- One side arm of the yoke in a stabilised camera head. It holds the tilt motor; an arm with only a ball bearing stands opposite, 236 mm away, and the two bearings must line up within 0.1 mm.
- Datum: tilt axis and the motor's output face, which looks inward.
- Yoke bar: its end face lies in the same plane, 108 to 134 mm behind the axis and 34 mm high. It has M4 threads 123 mm back at ±5 mm height, and 4 mm dowel holes at ±12.
- Motor, measured outward: bearing 32 x 7 from 1.5 mm, stator 50 x 14 from 12 mm, cap at 33 mm with four M2 screws on a 54 mm circle.
- The camera cradle's 4 mm pin, 21.5 mm off axis, ends tilt just past 45° up and 135° down. With the cameras level it stands straight below the axis, and it reaches 2.5 mm past the output face.
- Half of 4.5 kg, cameras and cradle, at 3 g: 66 N at the axis.
- Every gram here must be balanced and turned. 20 a year, outdoors.

Alignment matters more than strength. Two pressed-in 4 mm dowels place the arm on the yoke bar, 24 mm apart. They also take the load's moment: 66 N x 123 mm / 24 mm = 338 N each. The two M4 screws between them only clamp, with their heads sunk 5 mm into the outer face.

The arm is milled from 6061, with the motor's cup in the same piece. The cup is 58 mm across and 33 mm deep, and its seats open outward, so they share one setting. The rest is a beam 34 mm high, like the yoke bar, and 17 mm thick.

A pocket of 67 x 24 x 13 mm in the inner face leaves 5 mm edges and a 4 mm web. It takes out about 55 g.

The stop is a groove round half the output face, 5 mm wide and 3 mm deep, in which the cradle's pin runs.

CAD program (CadQuery, mm):

```python
"""Tilt arm. The origin is on the tilt axis, in the output face; x runs back to the yoke bar, y down and z inward."""

import math
import cadquery as cq

PITCH = {2: 0.4, 3: 0.5, 4: 0.7, 5: 0.8, 6: 1, 8: 1.25, 12: 1.5, 16: 1.5}
CLEAR = {2: 2.4, 3: 3.4, 4: 4.5, 5: 5.5, 6: 6.6, 8: 9}
LEAD_IN = 0.4  # chamfer at the mouths of the bearing's and the stator's seats
PRESS = 0.03
LIGHT_PRESS = 0.01
BOND_GAP = 0.05  # for retaining compound
TILT_X = 42
TILT_RANGE = (-135, 45)
END_PIN_R = 21.5
END_GROOVE_W = 5
END_GROOVE_DEPTH = 3
OVERRUN = 1
CUP_D = 58
CUP_H = 33
CUP_PCD = 54
CUP_STATOR_Z = -12
CUP_STEPS = [(27, 0), (32 - LIGHT_PRESS, -1.5), (48.8, -7), (50 + BOND_GAP, CUP_STATOR_Z)]  # diameter, floor
LINK_WALL = 5
YOKE_H = 34
YOKE_ARM_T = 17
YOKE_END_X = (-92, -66)
YOKE_BOLT_X = -81
YOKE_BOLT_Z = 5
YOKE_DOWELS = (-12, 12)  # two in each joint line the arms' bearings up within 0.1
YOKE_POCKET_DEPTH = 13
YOKE_COUNTERBORE_D = 8
YOKE_COUNTERBORE_DEPTH = 5


def polar(radius, angles):
    return [(radius * math.cos(math.radians(a)), radius * math.sin(math.radians(a))) for a in angles]


def circle_of(pcd, count, first=0):
    return polar(pcd / 2, [first + 360 * k / count for k in range(count)])


def holes(points, z, d, depth):
    """Cutters from the level z; a negative depth runs down."""
    return cq.Workplane("XY", origin=(0, 0, z)).pushPoints(points).circle(d / 2).extrude(depth)


def motor_link(length, width, depth, end_r):
    """A beam along +x from a motor's cup; the output face is z = 0."""
    beam = cq.Workplane("XY").center(length / 2, 0).rect(length, width).extrude(-depth)
    return (
        cq.Workplane("XY")
        .circle(CUP_D / 2)
        .extrude(-depth)
        .union(beam)
        .edges("|Z")
        .edges(">X")
        .fillet(end_r)
        .edges("|Z")
        .edges("<X")
        .fillet(12)
        .union(cq.Workplane("XY").circle(CUP_D / 2).extrude(-CUP_H))
    )


def motor_cup(body):
    """Seats for the output bearing and the stator, and the cap's threads."""
    profile = [(0, 0)]
    for (d, floor), mouth in zip(CUP_STEPS, [z for _, z in CUP_STEPS[1:]] + [-CUP_H]):
        profile.append((d / 2, floor))
        if d in (CUP_STEPS[1][0], CUP_STEPS[3][0]):
            profile += [(d / 2, mouth + LEAD_IN), (d / 2 + LEAD_IN, mouth)]
        else:
            profile.append((d / 2, mouth))
    profile.append((0, -CUP_H))
    seats = cq.Workplane("XZ").polyline(profile).close().revolve(360, (0, 0), (0, 1))

    # blind threads, drilled three pitches deeper
    screws = circle_of(CUP_PCD, 4, 45)
    return (
        body.cut(seats)
        .cut(holes(screws, -CUP_H, 2, 6.5))
        .cut(holes(screws, -CUP_H, 2 - PITCH[2], 6.5 + 3 * PITCH[2]))
    )


def end_arc(pin_angle, turns):
    """Three angles along the groove in a motor's output face."""
    return (pin_angle + turns[0] - OVERRUN, pin_angle + sum(turns) / 2, pin_angle + turns[1] + OVERRUN)


TILT_ARC = end_arc(90, TILT_RANGE)


def end_groove(arc):
    outer = polar(END_PIN_R + END_GROOVE_W / 2, arc)
    inner = polar(END_PIN_R - END_GROOVE_W / 2, arc)
    return (
        cq.Workplane("XY")
        .moveTo(*outer[0])
        .threePointArc(outer[1], outer[2])
        .tangentArcPoint(inner[2], relative=False)
        .threePointArc(inner[1], inner[0])
        .tangentArcPoint(outer[0], relative=False)
        .close()
        .extrude(-END_GROOVE_DEPTH)
    )


def pocket(x0, x1, width, z0, z1):
    return (
        cq.Workplane("XY", origin=((x0 + x1) / 2, 0, z0))
        .rect(x1 - x0, width)
        .extrude(z1 - z0)
        .edges("|Z")
        .fillet(min(5.5, width / 2 - 0.01))
    )


def yoke_arm_end(body):
    """Screws and dowels that fix an arm to the yoke bar, and the pocket beside them."""
    x = TILT_X - YOKE_BOLT_X
    screws = [(x, side * YOKE_BOLT_Z) for side in (-1, 1)]
    dowels = [(x, y) for y in YOKE_DOWELS]
    return (
        body.cut(holes(screws, -YOKE_ARM_T, CLEAR[4], YOKE_ARM_T))
        .cut(holes(screws, -YOKE_ARM_T, YOKE_COUNTERBORE_D, YOKE_COUNTERBORE_DEPTH))
        .cut(holes(dowels, 0, 4 - PRESS, -(6 + 1)))
        .cut(holes(dowels, 0, 4 - 0.2, -(6 + 3)))
        .cut(pocket(36, x - 20, YOKE_H - 2 * LINK_WALL, -YOKE_POCKET_DEPTH, 0))
    )


arm = motor_link(TILT_X - YOKE_END_X[0], YOKE_H, YOKE_ARM_T, 4)
arm = motor_cup(arm)
arm = arm.cut(end_groove(TILT_ARC))
arm = yoke_arm_end(arm)

result = arm
```
